A breaker's auxiliary switch is turned by a link from the main shaft. The lever on the switch's spindle is to be designed. Distances run outward from the partition that the spindle passes through.

- Spindle: 8 square, its end at 37, with a 4.2 cross hole at 19, square to two of its flats.
- Link: 2 thick, its outer face at 11.5. It turns on a stud whose 5.04 shank is to be pressed into the lever from the link's side.
- The stud's centre is 28 from the spindle's axis. With the breaker open the cross hole is upright, and the stud stands 32° from its upper end, towards the rear.
- Motion: 90° in about 50 ms, against the switch's own light resistance.
- The lever may not slip or rattle off, and must come off for service.
- 3,000 a year.

The lever needs a square hole, an arm at an odd angle and a thick hub. Pressed and sintered steel gives all three in one stroke, since every outline is constant along the pressing direction. Afterwards only the cross hole is drilled and the stud's hole reamed.

The 8.1 mm square hole carries the turning load, so the cross screw has only to keep the lever on. Medium-strength threadlocker keeps its nut from working loose under the jolts, and still lets it be undone for service. The hub is 14 square, which leaves 3 mm of wall and a flat seat for the screw's head and nut. It is 12 long.

The arm is 3 mm thick and lies at the hub's inner end, its face at 12, which leaves 0.5 mm to the link. The 4.2 mm cross hole is 7 mm from that face, so an M4 head of 7 mm diameter clears the arm by 0.5.

At the arm's end, a 5.02 mm hole in an eye of 5.5 radius takes the stud's shank. A plain 5 mm hole would make this press fit too tight: 0.04 mm on 5 stretches the bore by nearly 0.8%, and common sintered steels break at about 1%, so the eye might split. The hole is therefore reamed to 5.02 mm after plating, which halves the stretch and still holds the stud.

Zinc plating protects the lever, but its pores must first be sealed with resin, or they soak up the plating bath and rust later.

The part in build123d (millimetres):

```python
"""Switch lever."""

import math
from build123d import *

MAIN = (130, 133)
AUX = (50, 318)
AUX_ARM, AUX_ARM_AT, AUX_LEVER, AUX_LINK = 60, 130, 28, 165  # lever and link would come in line only 11 degrees past the end of the main shaft's swing
TIP_T = 3
UP = (Align.CENTER, Align.CENTER, Align.MIN)
O = (0, 0)


def polar(p, r, angle):
    return (p[0] + r * math.cos(math.radians(angle)), p[1] + r * math.sin(math.radians(angle)))


def heading(p, q):
    return math.degrees(math.atan2(q[1] - p[1], q[0] - p[0])) % 360


def knee(pivot, arm, pin, link, hand=1):
    """The end of an arm on a pivot, tied to a pin by a link."""
    d = math.dist(pivot, pin)
    return polar(pivot, arm, heading(pivot, pin) + hand * math.degrees(math.acos((arm**2 + d**2 - link**2) / (2 * arm * d))))


AUX_ARM_PIN = polar(MAIN, AUX_ARM, AUX_ARM_AT)
AUX_PIN = knee(AUX, AUX_LEVER, AUX_ARM_PIN, AUX_LINK)


def outline(corners):
    """A polygon; a third number rounds that corner."""
    with BuildSketch() as sketch:
        Polygon(*[c[:2] for c in corners], align=None)
        for c in corners:
            if len(c) > 2:
                fillet(sketch.vertices().sort_by_distance((c[0], c[1], 0))[0], c[2])
    return sketch.sketch


def lobes(*eyes):
    """Circles (place, radius), each joined to the next by tangents."""
    with BuildSketch() as sketch:
        for (p, a), (q, b) in zip(eyes, eyes[1:]):
            way, spread = heading(p, q), math.degrees(math.acos((a - b) / math.dist(p, q)))
            with BuildLine():
                Line(polar(p, a, way - spread), polar(q, b, way - spread))
                ThreePointArc(polar(q, b, way - spread), polar(q, b, way), polar(q, b, way + spread))
                Line(polar(q, b, way + spread), polar(p, a, way + spread))
                ThreePointArc(polar(p, a, way + spread), polar(p, a, way + 180), polar(p, a, way - spread))
            make_face()
    return sketch.sketch


def boss(d, z, *spots, mode=Mode.ADD):
    """Cylinders between two heights."""
    with Locations(*[(*p, z[0]) for p in spots or [O]]):
        Cylinder(d / 2, z[1] - z[0], align=UP, mode=mode)


def holes(d, *spots, z=(-700, 700)):
    boss(d, z, *spots, mode=Mode.SUBTRACT)


def cross_hole(d, z, angle=0, length=200):
    with Locations(Pos(0, 0, z) * Rot(0, 0, angle) * Rot(0, 90, 0)):
        Cylinder(d / 2, length, mode=Mode.SUBTRACT)


LEVER_HUB = 12


def square(size, r):
    return outline([(u * size / 2, v * size / 2, r) for u, v in ((-1, -1), (1, -1), (1, 1), (-1, 1))])


LEVER_SCREW_Z = -7  # its head clears the arm


def light_lever(length, turn=0):
    """A lever with a hub for a cross screw. z = 0 is its face toward the link, 12 from the partition, and it runs outward to -z; x points to the rear and y up."""
    with BuildPart() as lever:
        extrude(square(14, 1.5), -LEVER_HUB)
        extrude(lobes((O, 5.5), (polar(O, length, turn), 5.5)), -TIP_T)
        holes(5.02, polar(O, length, turn))  # reamed after plating; the stud's 5.04 shank is pressed in
        cross_hole(4.2, LEVER_SCREW_Z, 90)
    return lever.part


with BuildPart() as lever:
    add(light_lever(AUX_LEVER, heading(AUX, AUX_PIN)))
    Box(8.1, 8.1, 3 * LEVER_HUB, mode=Mode.SUBTRACT)

result = lever.part
```
